A camera head turns on a hollow shaft in two thin ball bearings. This part keeps the bearings' inner rings apart.

- Shaft: 40 mm across.
- Bearings: 40 × 52 × 7 mm. They are sealed on both sides (6808-2RS), and the inner rings' faces are free of the seals to about 43 mm across. The housing's shoulders hold the outer rings 40 mm apart.
- Between the bearings the housing's bore is 48 mm, and stands still while the part turns.
- Four M4 screws clamp the inner rings end to end, with about 8 kN in all. None of it may pass through the balls.
- The place is sealed and dry.
- 120 a year.

The clamping force has to run from one inner ring to the other, so the part is a sleeve exactly as long as the gap between the outer rings: 40 mm. If it were shorter, the screws would load the balls; if longer, the bearings would have play.

The bore of 40.2 mm slips over the shaft. The outside of 43 mm keeps to the free faces of the inner rings and clears the housing by 2.5 mm all round. A sleeve of 44 mm would clear the housing too, but it is about 1 mm too wide for the bearings: it reaches past those faces and can rub on the seals, which stand still. At the chamfered ends the section is 105 mm², and 8 kN press it with 77 MPa. That is little for 6061 aluminium, which needs no coating in this dry place.

It is turned from tube, with outside and bore in one chucking. Chamfers of 0.3 mm keep burrs off the rings.

The part in CadQuery (millimetres):

```python
"""Pan spacer. Takes the pull of the four M4 screws from one inner ring to the other, past the balls.
z is the height above the ground on which the whole product stands; the sleeve reaches from 1005 to 1045."""

import cadquery as cq

OUTSIDE, BORE = 43, 40.2  # the outside keeps off the bearings' seals
BOTTOM, TOP = 1005, 1045
CHAMFER = 0.3

spacer = (
    cq.Workplane("XY", origin=(0, 0, BOTTOM))
    .circle(OUTSIDE / 2)
    .circle(BORE / 2)
    .extrude(TOP - BOTTOM)
    .edges("%CIRCLE")
    .chamfer(CHAMFER)
)

result = spacer
```
